The transistors on a motor drive board lose about 5 W, which must reach an aluminium plate 11 mm below the board. A soft pad, 1 mm thick when squeezed, insulates the board's underside. Seen from the joint axis, the free strip on the plate lies between a turning ring of 22 mm radius and the plate's edge 42 mm out, and between two posts 34.6 mm either side of the strip's middle. The plate is 2 mm thick and has two 3.4 mm holes, 16 mm either side of the middle, on a line 29 mm from the axis. Eighteen thousand a year are wanted, for a closed, dry housing.

The gap of 11 mm less the 1 mm pad leaves 10 mm to fill with metal. A bar of 48 x 12 x 10 mm does it, and stands 1 mm clear of the turning ring.

6063 conducts about 200 W/mK, so the block itself costs 0.010 / (200 × 0.048 × 0.012) = 0.09 K/W, or less than half a degree at 5 W. The pad will cost more than that, so a dearer metal would gain nothing.

The section is a stock flat bar, which only needs sawing to length and tumbling to take off the burrs. Two M3 threads, 7 mm deep, take screws from under the plate. Their drillings end 2 mm below the top, which leaves the face under the pad whole.

CAD program (FreeCAD, mm):

```python
"""Heat block. It takes the transistors' heat from the drive board, through a soft pad, to the aluminium plate, and so to the housing."""

import FreeCAD as App
import Part
from FreeCAD import Vector

THREAD_PITCH = {2: 0.4, 3: 0.5, 4: 0.7, 5: 0.8, 6: 1, 8: 1.25, 16: 1.5}
HEAT_BLOCK = (48, 12, 10)
HEAT_BLOCK_Y = -29
HEAT_SCREW_X = 16
HEAT_THREAD = 7


def drilled(shape, places, d, depth):
    """Holes that enter each place along +z."""
    return shape.cut([Part.makeCylinder(d / 2, depth, at) for at in places])


def tap_drill(d, depth):
    """Diameter and depth of the drilling for a thread."""
    pitch = THREAD_PITCH[d]
    return round(d - pitch + 0.01, 1), depth + 2 * pitch


def tapped(shape, places, d, depth):
    shape = drilled(shape, places, d, depth)
    return drilled(shape, places, *tap_drill(d, depth))


HEAT_SCREWS = [Vector(k * HEAT_SCREW_X, HEAT_BLOCK_Y, 0) for k in (-1, 1)]

length, width, height = HEAT_BLOCK
block = Part.makeBox(length, width, height, Vector(-length / 2, HEAT_BLOCK_Y - width / 2, 0))
block = tapped(block, HEAT_SCREWS, 3, HEAT_THREAD)

result = block.removeSplitter()
Part.show(result)
```
